A robot's forearm has two members side by side: a pod with electronics, and a beam that carries the hand. This piece ties them together. Datum: the forearm's root face and roll axis, x forward.

- Pod: ends at x = 164, 56 (y) × 44 (z) outside, centred at y = −8, z = 41, bore 37. M4 screws enter from both sides at x = 157.
- Motor driver in that bore: end face at x = 149, two M3 threads at z = 41 ± 11. A 3 mm lead runs forward from it.
- Plastic nose: seats at x = 192, same outline, four 2.9 × 19 tapping screws at ±22, ±16 from the pod's axis
- Beam: top face at z = −23, M4 screws from below at x = 170, y = −1 and 30.4
- Load at the beam: 100 N along y or z
- Light; used outdoors; 20 a year

Pod, driver and nose share one axis and the beam lies well below it, so I mill one piece from a 6061-T6 block and keep their positions true to each other.

A spigot 15 long slides into the pod's bore, takes the M4 side screws and brings the driver's seat to x = 149. A 10 mm hole through it passes the lead. In front of it a 56 × 44 block, 28 long, continues the pod and seats the nose. It is bored out to 32 to save weight.

The nose's screws go in from behind, in counterbores 18 deep. That leaves 10 mm under the head and 9 mm of thread in the plastic, and the pod then hides them.

A 12 mm web reaches down to the beam, thick enough for M4 threads in its foot. A window turns it into two legs, the thinner about 7 mm. A sideways 100 N over 42 mm bends them to roughly 50 × 21 / 98 = 11 MPa.

The part in CadQuery (millimetres):

```python
"""Forearm yoke."""

import cadquery as cq

POD = (-8, 41)
POD_SQUARE = (56, 44)
POD_END = 164
YOKE_END = 192
POD_SCREWS = (22, 16)
SPIGOT = 15
BEAM_Z = (-57, -23)
BEAM_YOKE = (-1, 30.4)
PITCH = {2: 0.4, 2.5: 0.45, 3: 0.5, 4: 0.7, 5: 0.8, 6: 1}
CLEAR = {2: 2.4, 2.5: 2.9, 3: 3.4, 4: 4.5, 5: 5.5, 6: 6.6}
COUNTERBORE = {2: 4.3, 2.5: 5.2, 3: 6.2, 4: 7.5, 5: 9}
SLIP = 0.04


def across_x():
    """The pod's end face: sketches in (y, z), extruded along x."""
    return cq.Workplane("YZ", origin=(POD_END, 0, 0))


def corners(half_x, half_y, x=0, y=0):
    return [(x + a * half_x, y + b * half_y) for a, b in ((-1, -1), (1, -1), (1, 1), (-1, 1))]


def tapped(plane, origin, m, depth):
    """Blind threads, with the tap drill three pitches deeper."""
    drill = cq.Workplane(plane, origin=origin).circle((m - PITCH[m]) / 2).extrude(depth + 3 * PITCH[m])
    thread = cq.Workplane(plane, origin=origin).circle(m / 2).extrude(depth)
    return drill.union(thread)


YOKE_WEB = 12
HAND_DRIVER_SCREWS = [(POD[0], POD[1] + s * 11) for s in (1, -1)]


def make_forearm_yoke():
    """Ties the pod to the beam, and carries the hand's driver on its spigot."""
    (y, z), (width, depth) = POD, POD_SQUARE
    length = YOKE_END - POD_END

    block = across_x().center(y, z).rect(width, depth).extrude(length).edges("|X").fillet(2)

    web = (
        across_x()
        .polyline([(y - 24, z), (y - 24, z - depth / 2), (y - 16, z - depth / 2), (-6, BEAM_Z[1]),
                   (34, BEAM_Z[1]), (34, -6), (y + width / 2, z - 16), (y + width / 2, z)])
        .close()
        .extrude(YOKE_WEB)
    )
    for a, b, radius in [(y - 16, z - depth / 2, 4.5), (34, -6, 4), (y + width / 2, z - 16, 8)]:
        middle = (POD_END + YOKE_WEB / 2, a, b)
        web = web.edges(cq.selectors.NearestToPointSelector(middle)).fillet(radius)

    window = (
        across_x()
        .polyline([(-14, 12), (-2, -11), (27, -11), (12, 12)])
        .close()
        .extrude(YOKE_WEB)
        .edges("|X")
        .fillet(4.5)
    )

    spigot = (
        across_x()
        .pushPoints([POD]).circle((37 - SLIP) / 2)
        .pushPoints([POD]).circle(10 / 2)
        .pushPoints(HAND_DRIVER_SCREWS).circle(CLEAR[3] / 2)
        .extrude(-SPIGOT)
    )

    bore = across_x().pushPoints([POD]).circle(32 / 2).extrude(length)
    screws = corners(*POD_SCREWS, y, z)
    clearance = across_x().pushPoints(screws).circle(CLEAR[3] / 2).extrude(length)
    counterbores = across_x().pushPoints(screws).circle(COUNTERBORE[3] / 2).extrude(18)

    part = (
        block.union(web)
        .cut(window)
        .union(spigot)
        .cut(bore)
        .cut(clearance)
        .cut(counterbores)
    )
    for s, plane in ((1, "XZ"), (-1, "ZX")):
        part = part.cut(tapped(plane, (POD_END - 7, y + s * 18.5, z), 4, 8))
    for a in BEAM_YOKE:
        part = part.cut(tapped("XY", (POD_END + YOKE_WEB / 2, a, BEAM_Z[1]), 4, 7))
    return part


result = make_forearm_yoke()
```
